A 570 g robot is picked up by a handle on its top deck, held between finger and thumb. The handle is split into a front and a rear half at the plane x = 0, and one shape must serve as both. Quantity: 40 halves a year.

From the centre of the deck's top face, the holes for the front half are at (11, ±32), for M3 screws with 7 mm washers. The battery lies under the handle, 30 mm wide and 22.3 mm high above the deck, and slides out forward. Leave at least 5 mm round it. Keep the top within 50 mm of the deck.

Students snatch the robot up, so allow ten times its weight, 56 N, at the middle of the grip.

An arch over the battery gives a grip in line with the robot's middle. It stands 39 mm high and its underside is at 29 mm, 6.7 mm above the battery. The legs lean inward by 15.5 degrees and still clear the battery's sides by more than 6 mm at its top.

Each half is 7 mm deep, so the glued pair makes a bar of 14 × 10 mm. As a simple beam over the 54 mm opening, 56 N gives 56 × 54 / 4 = 756 N mm, or about 4 MPa on the rounded bar, if taken as solid.

The half is printed in PETG with its seam face on the bed. The layers then follow the arch, and the glue face comes out flat. The outer edges are rounded by 3.5 mm for the fingers. Each leg blends into a 3.5 mm thick foot, with a round clearance cut for the washer.

The model, in FreeCAD:

```python
"""Handle half. The front half of the handle; the rear one is the same piece turned round. The seam lies in x = 0."""

from math import radians, tan

import FreeCAD as App
import Part
from FreeCAD import Vector


def corners(x, y):
    """Front left, front right, rear left, rear right."""
    return [(x, y), (x, -y), (-x, y), (-x, -y)]


M3_CLEAR = 3.4
WASHER_D = 7
FIT = 0.3
HANDLE_H, HANDLE_SPAN, HANDLE_DEEP, HANDLE_BAR, HANDLE_LEAN = 39, 74, 14, 10, 15.5
HANDLE_OUTER_R, HANDLE_INNER_R, HANDLE_EDGE = 11, 3, 3.5
FOOT_L, FOOT_T, FOOT_BLEND = 30, 3.5, 5
HANDLE_SCREWS = corners(11, 32)

slope = tan(radians(HANDLE_LEAN))
outer, inner = HANDLE_SPAN / 2, HANDLE_SPAN / 2 - HANDLE_BAR


def arch(y, top, radius):
    crown = y - (top - FOOT_T) * slope
    x = -HANDLE_DEEP / 2
    points = [Vector(x, -y, FOOT_T), Vector(x, y, FOOT_T), Vector(x, crown, top), Vector(x, -crown, top)]
    shape = Part.Face(Part.makePolygon(points + points[:1])).extrude(Vector(HANDLE_DEEP, 0, 0))
    shoulders = [e for e in shape.Edges if abs(e.CenterOfMass.x) < 0.01 and e.CenterOfMass.z > top - 0.01]
    return shape.makeFillet(radius, shoulders)


def rounded_rectangle(length, width, radius, center):
    x, y = length / 2 - radius, width / 2 - radius
    arcs = [
        Part.makeCircle(radius, center + Vector(cx, cy, 0), Vector(0, 0, 1), 90 * i, 90 * (i + 1))
        for i, (cx, cy) in enumerate([(x, y), (-x, y), (-x, -y), (x, -y)])
    ]
    edges = []
    for i, arc in enumerate(arcs):
        following = arcs[(i + 1) % 4]
        edges += [arc, Part.makeLine(arc.Vertexes[-1].Point, following.Vertexes[0].Point)]
    return Part.Wire(edges)


def slot(length, width, center):
    r = width / 2
    x = length / 2 - r
    a, b = center + Vector(x, -r, 0), center + Vector(x, r, 0)
    c, d = center + Vector(-x, r, 0), center + Vector(-x, -r, 0)
    return Part.Wire([
        Part.Arc(a, center + Vector(length / 2, 0, 0), b).toShape(),
        Part.makeLine(b, c),
        Part.Arc(c, center + Vector(-length / 2, 0, 0), d).toShape(),
        Part.makeLine(d, a),
    ])


# a slot that blends into the leaning leg
screw_x, screw_y = HANDLE_SCREWS[0]
sections = []
for length, rise in ((FOOT_L - 4, 0), (HANDLE_DEEP + 3.5, 0.3 * FOOT_BLEND), (HANDLE_DEEP - 0.2, FOOT_BLEND)):
    center = Vector(0, screw_y - rise * slope, FOOT_T + rise)
    sections.append(rounded_rectangle(length, HANDLE_BAR - 0.2, HANDLE_EDGE + (1 - rise / FOOT_BLEND), center))
blend = Part.makeLoft(sections, True, False)
blend = blend.cut(Part.makeCylinder(WASHER_D / 2 + FIT, FOOT_BLEND + 1, Vector(screw_x, screw_y, FOOT_T)))

base = Part.Face(slot(FOOT_L, HANDLE_BAR + 0.4, Vector(0, screw_y, 0))).extrude(Vector(0, 0, FOOT_T))
base = base.cut(Part.makeCylinder(M3_CLEAR / 2, FOOT_T, Vector(screw_x, screw_y, 0)))
foot = base.fuse(blend)

handle = arch(outer, HANDLE_H, HANDLE_OUTER_R).cut(arch(inner, HANDLE_H - HANDLE_BAR, HANDLE_INNER_R))
front = [
    e for e in handle.Edges
    if e.CenterOfMass.x > HANDLE_DEEP / 2 - 0.01 and e.CenterOfMass.z > FOOT_T + 1
]
handle = handle.makeFillet(HANDLE_EDGE, front)
handle = handle.fuse([foot, foot.mirror(Vector(0, 0, 0), Vector(0, 1, 0))])

# keep the half in front of the seam
handle = handle.common(Part.makeBox(FOOT_L, 2 * HANDLE_SPAN, HANDLE_H + 2, Vector(0, -HANDLE_SPAN, -1)))

result = handle
Part.show(result)
```
